Base of a window cleaning robot, with 5 kPa suction below and electronics above. Origin: centre, on the glass; z up; mm.
- Shell: skirt 251 square inside; 2.9 screws at (±111,±58), seat z=48.
- Seats z=18.5 over foam: tank (±33,±89.3), ±(52.6,−14); tracks ±(84,61), ±(84,−61), ±(62.5,−61).
- Openings: tank 88×106; tracks x=63–96, |y|<52; gearbox x=52–68, y=−1.5–43.5; both repeated half-turned.
- Wiper plate floats 2 at (±86,±114.5), (±115.5,±82); lip seal around 210×188.
- Bumpers slide 2 along y at (±114.3,±117.5), (±105,±97); their springs Ø3.2×14 lie at x=±104.5, |y|=105–119; their flags 1.8×4 rise through the floor at (±114.3,±95.3).
- Edge pins Ø6.6, collar Ø8, drop 2 at (±114.3,±105); caps pressed into Ø8.6, z=24–27; sensor boards z=35.5, fixings (±114.3,±86), (±114.3,±70).
- Battery 52×31 at (−76,93), its clip's screws (−76,93±21.5), z=22; pump (80±16,−99.5), z=22; main board (−40,−100), (35,−100), z=38.
- Nozzle bars 138×8.8 at y=±108.5; 2.5-bore hoses (57,−108.5), (43,108.5), (56,−70.2).
- Exhaust duct |x|<26, y=86–120, top z=32.5.
- Rope pin Ø6 at (75,103), foot z=19, 300 N.
- 60,000 yearly.

So many fixed points on one floor call for a single injection moulding. I choose PC-ABS V0, because battery and boards sit on it.

The floor is 2 mm thick at z = 14.5 to 16.5, with a rim up to 21.5. At 5 kPa the suction pulls with about 210 N, so ribs 1.6 mm thick run across underneath at y = ±68 and ±76, down to z = 6, and carry the load to the tracks. The seal sits in a groove 2 mm wide and 3 mm deep.

Screw bosses for tank and tracks are blind from below, so the holes can't leak into the vacuum. Round posts of 4.4 mm guide wiper plate and bumpers, and the screws in their ends keep both from falling off. Each edge pin runs in a sleeve that reaches down to z = 6.8, and a step in its bore stops the collar.

The rope pin's socket grips 9 mm and is ribbed to the rim. Tall board posts are cored from below to avoid thick sections.

The three hose tails are plain tapers, 3.3 mm at the foot and 2.7 mm at the tip, so that they leave a straight-pull mould. A ridge of 3.4 mm above a neck of 3.1 mm would be an undercut of about 9 %, which is too much to strip in stiff PC-ABS. The 2.5 mm hose still sits tight, stretched by 8 % at the tip and 32 % at the foot.

The model, in CadQuery:

```python
"""Chassis."""

import math
import cadquery as cq

WALL, THIN, DRAFT, RIB_DRAFT = 2, 1.6, 1, 0.6
BIG_PILOT, BIG_HOLE, BIG_BOSS = 2.3, 3.2, 6.4  # for 2.9 screws in plastic
SMALL_PILOT = 1.75
SMALL_BOSS = 4.8
HALF = 127.5
SKIRT_R = 8
SKIRT_Z = 14.6
ROPE_X = 75
ROPE_AT, ROPE_PIN, ROPE_PIN_Z, ROPE_SOCKET, ROPE_GRIP = (ROPE_X, 103), (6, 45), 19, 10, 9  # the rope's steel pin stands in sockets of shell and chassis
PLATE_END = 104.5
PLATE_SIDE = 113.5
END_POSTS = [(x * 86, y * 114.5) for y in (-1, 1) for x in (-1, 1)]
SIDE_POSTS = [(x * 115.5, y * 82) for y in (-1, 1) for x in (-1, 1)]
POST_D = 4.4
POST_END = 7.2
NOZZLE_Y = 108.5
NOZZLE_PITCH = 64.7
SEAL = (104.8, 94, 38)
SEAL_GROOVE = (2, 3, 1.2)
ARM_Z = 8.8
GUIDE_Z = 11
BUMPER_TRAVEL, GUIDES = 2, [(114.3, -117.5), (105, -97)]
BUMPER_SPRING = (104.5, -119, 14, 3.2)
FLAG_Y = -95.3
PROBE_X = 114.3
PROBE_Y = -105
PROBE_D = 6.6
SLEEVE_D, SLEEVE_Z, COLLAR_SEAT, PROBE_BORE, PROBE_HOUSING, HOUSING_TOP, CAP_Z = 9.4, 6.8, 13, 8.6, 11.2, 27, 24
SENSOR_Z = 35.5
SENSOR_SCREW_Y = -86
SENSOR_PEG_Y = -70
FLOOR_Z, FLOOR_TOP, CHASSIS_HALF, CHASSIS_RIM = SKIRT_Z - 0.1, 16.5, 125, 21.5  # the shell seats on its towers, clear of the rim
SEAT_Z = 18.5
TOWERS, TOWER_Z = [(x * 111, y * 58) for y in (-1, 1) for x in (-1, 1)], 48
STUD_Z = 22
CROSS_RIBS, CROSS_RIB_Z = [(96, 68), (88, 76)], 6  # half length, y
BATTERY = (52, 31, 23)
BATTERY_AT = (-76, 93)
CLIP_SPAN = 43
PUMP_AT = (80, -NOZZLE_Y)
PUMP_EARS = 16
EXHAUST, EXHAUST_SLOTS = (26, 86, 120.2), (7, 7.2, 5.4)  # well: half width, front, rear; slots: count, pitch, width
TAIL_D = (3.3, 2.7)  # foot, tip
TAIL_BORE = 1.2
TAIL_H = 8
TUBE_X = 43
FRONT_TAIL, REAR_TAIL, VACUUM_TAIL = (57, -NOZZLE_Y), (TUBE_X, NOZZLE_Y), (56, -70.2)
BAR_W = 8.8
PANEL_HALF = (43.5, 52.5)
PANEL_RIM_Z = 8
TANK_TOP = 32.5
END_EARS, SIDE_EARS = [(x * 33, y * 89.3) for y in (-1, 1) for x in (-1, 1)], [(s * 52.6, s * -14) for s in (1, -1)]
TANK_EARS = END_EARS + SIDE_EARS
GEARBOX, LID_X, FRAME_X, COVER_X = (1, 41, 9.4, 54.2), 54.8, 68.2, 89.8  # inside faces
FLANGE_X = (48.6, 100.8)
TRACK_EARS = [(84, 61), (84, -61), (62.5, -61)]
BOARD_Z = 38
BOARD_POSTS = [(-40, -100), (35, -100)]
CORNERS = [(1, 1), (-1, 1), (-1, -1), (1, -1)]  # signs that carry a point of one corner to all four


def spread(solid, z, spots):
    """Copies of the solid on the level z, one at each spot."""
    copies = [solid.moved(cq.Location((x, y, z))) for x, y in spots or [(0, 0)]]
    return cq.Workplane(obj=cq.Compound.makeCompound(copies))


def prism(sketch, z0, z1, lean, spots):
    """The sketch extruded from z0 to z1, its walls leaning in by the draft on the way."""
    solid = cq.Workplane().placeSketch(sketch).extrude(abs(z1 - z0), taper=lean)
    if z1 < z0:
        solid = solid.rotate((0, 0, 0), (1, 0, 0), 180)
    return spread(solid.solids().val(), z0, spots)


def rounds(d, z0, z1, *spots, lean=0):
    return prism(cq.Sketch().circle(d / 2), z0, z1, lean, spots)


def pads(w, h, z0, z1, *spots, lean=0, r=0):
    """Rectangular blocks from z0 to z1; with a negative draft their walls lean out."""
    if lean < 0:
        grow = abs(z1 - z0) * math.tan(math.radians(-lean))
        return pads(w + 2 * grow, h + 2 * grow, z1, z0, *spots, lean=-lean, r=r and r + grow)
    sketch = cq.Sketch().rect(w, h)
    if r:
        sketch = sketch.vertices().fillet(r)
    return prism(sketch, z0, z1, lean, spots)


def field(x0, x1, y0, y1, z0, z1, lean=0, r=0):
    return pads(abs(x1 - x0), abs(y1 - y0), z0, z1, ((x0 + x1) / 2, (y0 + y1) / 2), lean=lean, r=r)


def square(x, y, r, grow, z0, z1, lean=0):
    return pads(2 * (x + grow), 2 * (y + grow), z0, z1, lean=lean, r=r + grow)


def frame(x, y, r, outer, inner, z0, z1, lean):
    """A wall between two offsets of a rounded square."""
    return square(x, y, r, outer, z0, z1, lean).cut(square(x, y, r, inner, z0, z1, -lean))


def four(*spots):
    return [(sx * x, sy * y) for sx, sy in CORNERS for x, y in spots]


def two(*spots):
    return [(s * x, s * y) for s in (1, -1) for x, y in spots]


def mirrored(solid):
    """The solid in all four corners."""
    return solid.mirror("YZ", union=True).mirror("XZ", union=True)


def turned(*profile, at=((0, 0),)):
    """A profile of (radius, z) revolved about z, at each spot."""
    solid = cq.Workplane("XZ").polyline(profile).close().revolve(360, (0, 0, 0), (0, 1, 0))
    return spread(solid.solids().val(), 0, at)


def pilots(d, z0, z1, *spots):
    """Cored screw holes from z0 to z1, with a lead-in."""
    way = math.copysign(1, z1 - z0)
    end = d / 2 - max(abs(z1 - z0) - 8, 0) * 0.02
    return turned((0, z0), (d / 2 + 0.3, z0), (d / 2 + 0.04, z0 + 0.5 * way), (end - 0.04, z1), (0, z1), at=spots)


def tails(body, z, floor, *spots):
    """Hose tails for 2.5 mm tube on the level z, bored down to floor; plain tapers, which leave a straight-pull mould."""
    foot, tip = TAIL_D
    body = body.union(turned((0, z), (foot / 2, z), (tip / 2, z + TAIL_H), (0, z + TAIL_H), at=spots))
    return body.cut(rounds(TAIL_BORE + 0.2, floor, z + TAIL_H, *spots, lean=RIB_DRAFT))


PROBES = four((PROBE_X, PROBE_Y))
SEATS = two(*TRACK_EARS) + TANK_EARS
CLIP_STUDS = [(BATTERY_AT[0], BATTERY_AT[1] + s * CLIP_SPAN / 2) for s in (-1, 1)]
PUMP_STUDS = [(PUMP_AT[0] + s * PUMP_EARS, PUMP_AT[1] + 9) for s in (-1, 1)]
TOWER_BORE = 7.6


def openings(z0, z1):
    """Where the tank's panel and the two track modules pass through the floor."""
    track = field(FRAME_X - 5, COVER_X + 6.5, -52, 52, z0, z1, r=2).union(
        field(LID_X - 2.4, FRAME_X, GEARBOX[0] - 2.5, GEARBOX[1] + 2.5, z0, z1, r=2)
    )
    return square(*PANEL_HALF, 4, 0.5, z0, z1).union(track).union(track.rotate((0, 0, 0), (0, 0, 1), 180))


def standoffs(body, top, d, pilot, depth, *spots):
    """Tall screw posts, cored from below."""
    return (
        body.union(rounds(d + 0.6, FLOOR_TOP, top, *spots, lean=RIB_DRAFT + 0.2))
        .cut(rounds(d - 1.8, FLOOR_Z, top - depth - 1.5, *spots, lean=RIB_DRAFT))
        .cut(pilots(pilot, top, top - depth, *spots))
    )


def exhaust_well(grow, z0, z1, lean):
    half, front, rear = EXHAUST
    return field(-half - grow, half + grow, front - grow, rear + grow, z0, z1, lean, 1 + grow)


PLAN = (CHASSIS_HALF, CHASSIS_HALF, SKIRT_R - 1.5)
chassis = square(*PLAN, 0, FLOOR_Z, CHASSIS_RIM, DRAFT)
chassis = chassis.cut(square(*PLAN, -WALL, CHASSIS_RIM, FLOOR_TOP, DRAFT))

down = (FLOOR_Z, GUIDE_Z)
rim = frame(HALF, HALF, SKIRT_R, -0.6, -4, *down, RIB_DRAFT).intersect(
    field(PLATE_END + 0.4, HALF, -HALF, -PLATE_SIDE - 0.4, *down, RIB_DRAFT)
)
# the trough cages the bumper's spring before the bumper goes on; the bumper's lug reaches it through the slit
x, start, length = BUMPER_SPRING[:3]
trough = (
    field(x - 3.1, x + 3.1, start - THIN, start + length + THIN, *down, RIB_DRAFT)
    .cut(field(x - 1.8, x + 1.8, start - 0.3, start + length, *down, -RIB_DRAFT))
    .cut(field(x - 1.2, x + 1.2, start - 2, start, *down, -RIB_DRAFT))
)
chassis = chassis.union(mirrored(rim.union(trough)))

width, depth, wall = SEAL_GROOVE
chassis = chassis.union(frame(*SEAL, width / 2 + wall, width / 2, FLOOR_Z, FLOOR_Z - depth, RIB_DRAFT))
chassis = chassis.union(frame(*SEAL, -width / 2, -width / 2 - wall, FLOOR_Z, FLOOR_Z - depth, RIB_DRAFT))
chassis = chassis.union(frame(*PANEL_HALF, 4, 2.3, 0.5, FLOOR_Z, PANEL_RIM_Z, RIB_DRAFT))  # with the tank's side ears, this rim keeps the deck gasket squeezed
chassis = chassis.union(pads(6, THIN, FLOOR_Z, 9.5, *[(x - math.copysign(4.5, x), y) for x, y in SIDE_EARS], lean=RIB_DRAFT))
for half, y in CROSS_RIBS:  # they carry the vacuum's load across to the tracks
    chassis = chassis.union(pads(2 * half, THIN, FLOOR_Z, CROSS_RIB_Z, (0, -y), (0, y), lean=RIB_DRAFT))
chassis = chassis.union(pads(THIN, 13, FLOOR_Z, 9, *[(x, math.copysign(69.5, y)) for x, y in two(*TRACK_EARS)], lean=RIB_DRAFT))
bar = 2 * NOZZLE_PITCH + BAR_W
for y in (-NOZZLE_Y, NOZZLE_Y):
    chassis = chassis.union(
        cq.Workplane(origin=(0, y, FLOOR_Z)).slot2D(bar + 2.6, BAR_W + 2.6).slot2D(bar + 0.2, BAR_W + 0.2).extrude(-1.2)
    )

# posts that guide the pad plate and the bumpers
for end, posts in ((POST_END, END_POSTS + SIDE_POSTS), (ARM_Z - 0.1, four(*GUIDES))):
    chassis = chassis.union(
        turned((0, FLOOR_Z), (POST_D / 2, FLOOR_Z), (POST_D / 2 - 0.07, end + 0.4), (POST_D / 2 - 0.35, end), (0, end), at=posts)
    )
chassis = chassis.union(rounds(POST_D, FLOOR_TOP, FLOOR_TOP + 2.5, *four(*GUIDES)))
chassis = chassis.cut(pilots(SMALL_PILOT, POST_END, FLOOR_TOP - 0.9, *END_POSTS, *SIDE_POSTS))
chassis = chassis.cut(pilots(SMALL_PILOT, ARM_Z - 0.1, FLOOR_TOP + 1, *four(*GUIDES)))

# probe housings, whose sleeves guide the shanks down to the pad plate
chassis = chassis.union(rounds(PROBE_HOUSING, FLOOR_Z, GUIDE_Z, *PROBES, lean=DRAFT))
chassis = chassis.union(rounds(SLEEVE_D, GUIDE_Z, SLEEVE_Z, *PROBES, lean=DRAFT))
chassis = chassis.union(rounds(PROBE_HOUSING, FLOOR_TOP, HOUSING_TOP, *PROBES, lean=RIB_DRAFT))
shank, bore = PROBE_D / 2 + 0.13, PROBE_BORE / 2
chassis = chassis.cut(
    turned(
        (0, SLEEVE_Z),
        (shank, SLEEVE_Z),
        (shank + 0.07, COLLAR_SEAT),
        (bore - 0.13, COLLAR_SEAT),
        (bore, CAP_Z),
        (bore, HOUSING_TOP - 0.3),
        (bore + 0.3, HOUSING_TOP),
        (0, HOUSING_TOP),
        at=PROBES,
    )
)
chassis = standoffs(chassis, SENSOR_Z, SMALL_BOSS, SMALL_PILOT, 6.5, *four((PROBE_X, SENSOR_SCREW_Y)))
chassis = chassis.union(rounds(3.8, FLOOR_TOP, SENSOR_Z, *four((PROBE_X, SENSOR_PEG_Y)), lean=RIB_DRAFT))
chassis = chassis.union(rounds(2, SENSOR_Z, SENSOR_Z + 2.4, *four((PROBE_X, SENSOR_PEG_Y)), lean=2))

# towers for the shell's screws
chassis = chassis.union(rounds(TOWER_BORE + 3.6, FLOOR_TOP, TOWER_Z + 1, *TOWERS, lean=DRAFT))
up = (FLOOR_TOP, CHASSIS_RIM - 0.5)
ribs = (
    field(TOWERS[3][0] + 4, CHASSIS_HALF - 1, TOWERS[3][1] - 0.7, TOWERS[3][1] + 0.7, *up, DRAFT)
    .union(field(FLANGE_X[1] + 1.6, FLANGE_X[1] + 3.2, -1, 60, *up, DRAFT))
    .union(field(FLANGE_X[1] + 2.4, CHASSIS_HALF - 1, 19.3, 20.7, *up, DRAFT))
)
chassis = chassis.union(mirrored(ribs))
chassis = chassis.cut(
    turned(
        (0, FLOOR_Z),
        (TOWER_BORE / 2, FLOOR_Z),
        (TOWER_BORE / 2 - 0.35, TOWER_Z - WALL),
        (BIG_HOLE / 2, TOWER_Z - WALL),
        (BIG_HOLE / 2, TOWER_Z),
        (BIG_BOSS / 2 + 0.15, TOWER_Z),
        (BIG_BOSS / 2 + 0.6, TOWER_Z + 1),
        (0, TOWER_Z + 1),
        at=TOWERS,
    )
)

# blind bosses for tank, tracks, pump, battery clip and board
chassis = chassis.union(rounds(BIG_BOSS, FLOOR_TOP, SEAT_Z, *SEATS))
chassis = chassis.union(rounds(BIG_BOSS - 0.4, FLOOR_Z, 8.8, *SEATS, lean=DRAFT))
chassis = chassis.cut(pilots(BIG_PILOT, SEAT_Z, 10.2, *SEATS))
chassis = chassis.union(rounds(SMALL_BOSS, FLOOR_TOP, STUD_Z, *CLIP_STUDS, *PUMP_STUDS, lean=DRAFT))
chassis = chassis.cut(pilots(SMALL_PILOT, STUD_Z, FLOOR_TOP, *CLIP_STUDS, *PUMP_STUDS))
chassis = chassis.union(
    pads(BATTERY[0] + 3.4, BATTERY[1] + 3.4, FLOOR_TOP, FLOOR_TOP + 7, BATTERY_AT, lean=DRAFT, r=3.7)
    .cut(pads(BATTERY[0] + 0.4, BATTERY[1] + 0.4, FLOOR_TOP, FLOOR_TOP + 7, BATTERY_AT, lean=-DRAFT, r=2.2))
    .cut(pads(16, 60, FLOOR_TOP, FLOOR_TOP + 7, BATTERY_AT, lean=-DRAFT))
)
chassis = standoffs(chassis, BOARD_Z, SMALL_BOSS, SMALL_PILOT, 6.5, *BOARD_POSTS)

# socket for the rope's pin, ribbed to the rim
r, mouth = ROPE_PIN[0] / 2, ROPE_PIN_Z + ROPE_GRIP
chassis = chassis.union(rounds(ROPE_SOCKET + 0.4, FLOOR_TOP, mouth, ROPE_AT, lean=DRAFT))
chassis = chassis.union(field(ROPE_X - 1, ROPE_X + 1, ROPE_AT[1] - 20, CHASSIS_HALF - 1, *up, DRAFT))
chassis = chassis.union(pads(30, THIN, *up, ROPE_AT, lean=DRAFT))
chassis = chassis.cut(
    turned((0, mouth), (r + 1, mouth), (r + 0.02, mouth - 1.5), (r + 0.02, ROPE_PIN_Z), (0, ROPE_PIN_Z), at=[ROPE_AT])
)
chassis = chassis.cut(rounds(ROPE_PIN[0], FLOOR_Z, ROPE_PIN_Z - WALL, ROPE_AT, lean=DRAFT))

# the exhaust well leads the damp air past the electrics and out
chassis = chassis.union(
    exhaust_well(THIN, FLOOR_TOP, TANK_TOP, RIB_DRAFT).cut(exhaust_well(0, FLOOR_TOP, TANK_TOP, -RIB_DRAFT))
)
chassis = tails(chassis, FLOOR_TOP, FLOOR_Z, FRONT_TAIL, REAR_TAIL, VACUUM_TAIL)
flags = pads(2.8, 4.8 + BUMPER_TRAVEL, FLOOR_Z, FLOOR_TOP, *four((PROBE_X, FLAG_Y + BUMPER_TRAVEL / 2)))
count, pitch, width = EXHAUST_SLOTS
exhaust = pads(
    width,
    width,
    FLOOR_Z,
    FLOOR_TOP,
    *[((k - (count - 1) / 2) * pitch, EXHAUST[2] - 0.3 - width / 2) for k in range(count)],
    r=1,
)
chassis = chassis.cut(openings(FLOOR_Z, FLOOR_TOP)).cut(flags).cut(exhaust)

result = chassis
```
